Each of a brush mower's two blades must swing freely, so that it gives way on a stone. Design its pivot.

Take the underside of the 8 mm steel carrier as zero. The carrier has a 14 mm hole, 120 mm from the crankshaft. Below it hangs the blade, 4 mm thick and hardened, with a 22.25 mm eye. An M10 bolt passes through the joint from below, with a 6.4 mm high head, and a nut on a 20 mm washer sits above the carrier. Nothing may reach lower than 17 mm, the level of the cutting edges.

At 3,200 rpm the 0.33 kg blade pulls outward with 6.8 kN. The bolt must not carry that pull, and tightening it must not pinch the blade. Grit and wet grass get everywhere. Yearly need: 600.

One stepped bush does three jobs. A 22 mm journal, 4.3 mm long, carries the 4 mm blade with 0.3 mm of end play. A 13.85 mm spigot enters the carrier's hole and takes the pull. A 32 mm flange, 5 thick, holds the blade up.

The bolt clamps the journal's shoulder to the carrier, so the blade stays free however tight the nut is. The spigot is 7.5 mm long, 0.5 less than the carrier, so the nut's washer bears on the carrier. But the nut, 16 mm across flats, overlaps the 14 mm hole by only 1 mm a side, and full tightening would dish a plain 2 mm washer into the hole and cost the joint its grip. So I ask the carrier's designer, who also picks its fasteners, to replace the 20 mm washer with a hardened one, 28 mm across and 4 mm thick, the DIN 6340 size for M10. A 35 mm bolt still reaches through the nut: 9.3 mm of bush below the carrier, 8 of carrier, 4 of washer and at most 12 of locknut make 33.3 mm. The bore is 10.2 mm. With its head the bolt reaches down to 15.7 mm, inside the limit.

The pull shears the spigot's ring at 6,800 / 69 = 99 MPa and presses on the blade's eye with 77 MPa. Grit makes that a wear problem, so I use 42CrMo4 hardened to 45 HRC. It is turned, hardened, and coated with zinc flake, which adds no hydrogen to hard steel.

CAD program (build123d, mm):

```python
"""Blade bush. The blade's hardened pivot. Its shoulder is clamped to the carrier at z = 0 and leaves the blade free; its spigot takes the blade's pull off the bolt."""

from math import atan2, cos, degrees, pi, radians, sin, tan
from build123d import *

def polar(centre, radius, angle):
    return centre[0] + radius * cos(radians(angle)), centre[1] + radius * sin(radians(angle))


CARRIER_T = 8
BLADE_T = 4
BLADE_PLAY = 0.3
BUSH_JOURNAL, BUSH_SEAT, BUSH_BORE, BUSH_FLANGE, BUSH_FLANGE_T = 22, 14, 10.2, 32, 5


def turn_at(a, b, c):
    """How far the way a, b, c turns left at b, in radians."""
    return (atan2(c[1] - b[1], c[0] - b[0]) - atan2(b[1] - a[1], b[0] - a[0]) + pi) % (2 * pi) - pi


def outline(corners):
    """A face through corners (u, v) or (u, v, radius)."""
    marks = []
    for a, b, c in zip([corners[-1], *corners], corners, [*corners[1:], corners[0]]):
        here = Vector(b[0], b[1])
        radius = b[2] if len(b) > 2 else 0
        back, on, half = (Vector(a[0], a[1]) - here).normalized(), (Vector(c[0], c[1]) - here).normalized(), abs(turn_at(a, b, c)) / 2
        reach = radius * tan(half)
        marks.append([here + back * reach, here + (back + on).normalized() * radius * (1 / cos(half) - 1), here + on * reach] if radius else [here])
    edges = []
    for mark, following in zip(marks, [*marks[1:], marks[0]]):
        edges += [Edge.make_three_point_arc(*mark)] if len(mark) > 1 else []
        edges += [Edge.make_line(mark[-1], following[0])] if (mark[-1] - following[0]).length > 1e-6 else []
    face = Face(Wire(edges))
    return face if face.normal_at().Z > 0 else -face


def half_section(corners, edge=0.5):
    """The half section of a turned piece from corners (diameter, z), running anticlockwise. Outer corners are chamfered by edge, or by a third value."""
    flat = [(c[0] / 2, c[1]) for c in corners]
    points = []
    for a, b, c, given in zip([flat[-1], *flat], flat, [*flat[1:], flat[0]], corners):
        size = given[2] if len(given) > 2 else edge if b[0] and turn_at(a, b, c) > 1.4 else 0
        points += [polar(b, size, degrees(atan2(p[1] - b[1], p[0] - b[0]))) for p in (a, c)] if size else [b]
    return Plane.XZ * outline(points)


neck, bore, spigot = -BLADE_T - BLADE_PLAY, BUSH_BORE, BUSH_SEAT - 0.15
foot, top = neck - BUSH_FLANGE_T, CARRIER_T - 0.5
with BuildPart() as bush:
    revolve(half_section([(bore, foot), (BUSH_FLANGE, foot), (BUSH_FLANGE, neck), (BUSH_JOURNAL, neck), (BUSH_JOURNAL, 0), (spigot, 0), (spigot, top), (bore, top)], 0.3), Axis.Z)

result = bush.part
```
